Please hold a radio router upright on an equipment plate inside a robot's cabinet.

The router measures 56 × 90 × 26 mm and weighs 0.22 kg. Its base stands vertical, with the 90 mm side upright and its middle 85 mm above the plate. The base has two tapped M4 holes on its upright centreline, 70 mm apart. Sockets stand 8 mm proud of the opposite face.

The plate has two M4 clinch nuts, 36 mm apart and centred on the router, 32 mm in front of the plane of its base, on the router's side. Screws go in from above.

Track links passing at 27 Hz shake the plate at full speed, and the holder should not resonate with them. The cabinet is closed and dry. One per robot, 30 a year.

With the router's base vertical and the nuts in a horizontal plate, a plain L does the job: 2 mm DC01, laser-cut, folded once and powder-coated.

It is 60 mm wide, slightly more than the router, and 135 mm high, 5 mm above the router's top. The foot is 45 mm long and reaches 11 mm past its screws. All four holes are 4.5 mm, for M4. The router is screwed on from behind. Its sockets hang over the foot's screws, so the post is fixed to the plate first.

Stiffness sets the thickness. A load at 85 mm height bends the upright and also the 34 mm of foot up to its screws: 205,000 × 40 / (85³ / 3 + 85² × 34) = 18 N/mm. The router's 0.22 kg swings with about 0.11 kg of the upright's 0.13 kg, whose top moves furthest, and the router's tilting counts for another 0.03 kg. With 0.36 kg that is about 36 Hz on a rigid plate. It lies above the 27 Hz, but only by a third, and the plate's own give lowers it, so it is to be tested on its plate before the batch is made. If it comes near 27 Hz there, the plate gives like a spring of about 24 N/mm at the router's height. 3 mm sheet, with the foot's holes then 35 mm from the upright's back, gives about 61 Hz on a rigid plate but only about 32 Hz on that one, so the plate must be stiffened around the nuts as well: twice as stiff, it allows about 40 Hz. Both are then tested again.

CAD program (FreeCAD, mm):

```python
"""Router post. y = 0 is the upright's back, so the router's base lies at y = 2; the foot stands on the plate at z = 0."""

import math
import FreeCAD as App
import Part
from FreeCAD import Vector

Y = Vector(0, 1, 0)
Z = Vector(0, 0, 1)
SIDES = (-1, 1)
CLEAR = {3: 3.4, 4: 4.5, 5: 5.5, 6: 6.6, 8: 9, 10: 11, 16: 17}      # ISO 273 clearance holes
BRACKET_T = 2
POST_AT, POST = (-102, -165), (60, 135, 45)                             # the router's post: width, height, foot
POST_SCREWS = [(POST_AT[0] + s * 18, POST_AT[1] + 34) for s in SIDES]
ROUTER_AT, ROUTER_SCREWS = (0, 85), [(0, -35), (0, 35)]
UNIT_THREAD = 4


def bent(x, height, foot, t):
    """Section at x of an angle of sheet of thickness t, with an inside radius of t."""
    def point(y, z):
        return Vector(x, y, z)

    r = 2 * t
    outer = r - r * math.sqrt(0.5)
    inner = r - t * math.sqrt(0.5)
    edges = [
        Part.LineSegment(point(0, height), point(0, r)),
        Part.Arc(point(0, r), point(outer, outer), point(r, 0)),
        Part.LineSegment(point(r, 0), point(foot, 0)),
        Part.LineSegment(point(foot, 0), point(foot, t)),
        Part.LineSegment(point(foot, t), point(r, t)),
        Part.Arc(point(r, t), point(inner, inner), point(t, r)),
        Part.LineSegment(point(t, r), point(t, height)),
        Part.LineSegment(point(t, height), point(0, height)),
    ]
    return Part.Face(Part.Wire([e.toShape() for e in edges]))


def holes(d, middles, way=Z, length=24):
    """Holes through the wall that lies at each point."""
    return [Part.makeCylinder(d / 2, length, Vector(*p) - way * (length / 2), way) for p in middles]


part = bent(-POST[0] / 2, POST[1], POST[2], BRACKET_T).extrude(Vector(POST[0], 0, 0))
part = part.cut(holes(CLEAR[4], [(x - POST_AT[0], y - POST_AT[1], 0) for x, y in POST_SCREWS]))
part = part.cut(holes(CLEAR[UNIT_THREAD], [(ROUTER_AT[0] + x, 0, ROUTER_AT[1] + z) for x, z in ROUTER_SCREWS], Y))

result = part
Part.show(result)
```
